Four equal gears turn the rolls that push welding wire, so 1200 are needed a year. Each meshes with its neighbours at 36 mm centres, module 1, and turns at 200 rpm. At the motor's peak a gear takes 3.5 N m, and the wire's pressure loads it sideways with up to 400 N. It runs on an oil-filled bronze bush, 8 x 12 x 15, on a shoulder screw 8 mm in diameter and 16 mm long with a 13 mm head. The wire runs 12 mm above that screw's seat. The grooved roll is a wear part with an 18 mm bore, 9 mm wide, its groove 4.9 mm from its back face; two M3 screws on a 26.5 mm circle hold it. It should come off while the gear stays on its axle.

Equal gears at 36 mm centres and module 1 have 36 teeth. The blank is turned from 42CrMo4 and hobbed, and the hub is smaller than the tooth roots, so the hob runs out freely. Teeth 6.8 mm wide see 3500 / 18 = 194 N, about 75 MPa at the root. They are thinned by 0.1 mm for backlash.

The back of the toothed disc sits about 0.3 mm above the seat, so its front is at 7.1 mm and puts the roll's groove on the wire at 12. The roll slips on to a 17.96 mm hub and is screwed into two M3 threads in the disc. Its 18 mm bore clears the 13 mm screw head, so the axle stays put.

The gear is 15.6 mm long. With the bush pressed in and standing 0.2 mm out at the back, 0.2 mm of end play is left on the 16 mm shoulder.

The model, in CadQuery:

```python
"""Feed gear. Runs on a pressed bush; the roll slips on to its hub. z = 0 is the back of the toothed disc, about 0.3 mm above the screw's seat."""

import math
import cadquery as cq

PLAY = 0.02
LEAD = 0.5  # lead-in chamfers
FEED_MODULE = 1
FEED_TEETH = 36
FEED_BACKLASH = 0.1
GEAR_W = 6.8
GEAR_L = 15.6
GEAR_HUB = 18
GEAR_BUSH = 12
ROLL_SCREWS = 26.5


def polar(r, angle):
    return (r * math.cos(math.radians(angle)), r * math.sin(math.radians(angle)))


def gear_outline():
    """Involute teeth of 20 degrees, the first one on the x axis."""
    pitch = FEED_MODULE * FEED_TEETH / 2
    base, root, tip = pitch * math.cos(math.radians(20)), pitch - 1.25 * FEED_MODULE, pitch + FEED_MODULE

    def involute(r):
        a = math.acos(min(base / r, 1))
        return math.degrees(math.tan(a) - a)

    flank = [(r, 90 / FEED_TEETH - math.degrees(FEED_BACKLASH / 2 / pitch) + involute(pitch) - involute(r)) for r in (root, pitch - 0.7, pitch, tip)]
    tooth = [(r, -a) for r, a in flank] + flank[::-1]
    return [polar(r, a + k * 360 / FEED_TEETH) for k in range(FEED_TEETH) for r, a in tooth]


hub = cq.Workplane("XY").circle(GEAR_HUB / 2 - PLAY).extrude(GEAR_L).faces(">Z").edges().chamfer(LEAD)

result = (
    cq.Workplane("XY")
    .polyline(gear_outline())
    .close()
    .extrude(GEAR_W)
    .union(hub)
    .faces(">Z")
    .workplane()
    .hole(GEAR_BUSH)
    .polarArray(ROLL_SCREWS / 2, 90, 360, 2)
    .hole(3)
)
```
